- An M8 inductive sensor beside a conveyor must notice each passing pallet. The pallet's bumper is plastic, so it needs something the sensor can see.
- Room: a recess in the bumper, 18.4 mm long, 5.6 mm high and 1.5 mm deep, open at the bumper's lower edge. Pallets bump face to face, so nothing may stand out of it.
- On the recess floor stand two plastic studs, 1.9 mm across, 12 mm apart, centred lengthwise and 2.7 mm above that edge.
- The sensor's range is rated to IEC 60947-5-2, on mild steel 1 mm thick.
- No load beyond the shocks of queuing; dry indoor air.
- 16,000 a year.

The sensor's rating assumes 1 mm mild steel, so that is what I use: DC01 strip, zinc plated against rust. At 18 by 5.4 mm it leaves 0.2 mm free above and at each end, and lies flush with the bumper's lower edge. That is still lower than the 8 mm square on which an M8 sensor is rated, so the range has to be tested.

Its face lies 0.5 mm below the bumper's. A stud head formed on the flat would have only that half millimetre, so both 2.2 mm holes are countersunk at 90° to 3.2 mm. The studs are melted into them and stay clear of the next pallet.

At this number a progressive die pays: it pierces, coins the countersinks and cuts the outline. The corners are R0.5, because a punch does not keep sharp ones.

CAD program (CadQuery, mm):

```python
"""Side target."""

import cadquery as cq

STRIP_L, STRIP_H = 18, 5.4
STRIP_R = 0.5  # a punch needs round corners
STUD_PITCH = 12
TARGET_T = 1
STUD_HOLE = 2.2
HEAD_D = 3.2

target = (
    cq.Workplane("XY")
    .rect(STRIP_L, STRIP_H)
    .extrude(TARGET_T)
    .edges("|Z")
    .fillet(STRIP_R)
    .faces(">Z")
    .workplane(origin=(0, 0, TARGET_T))
    .pushPoints([(-STUD_PITCH / 2, 0), (STUD_PITCH / 2, 0)])
    .cskHole(STUD_HOLE, HEAD_D, 90)
)

result = target
```
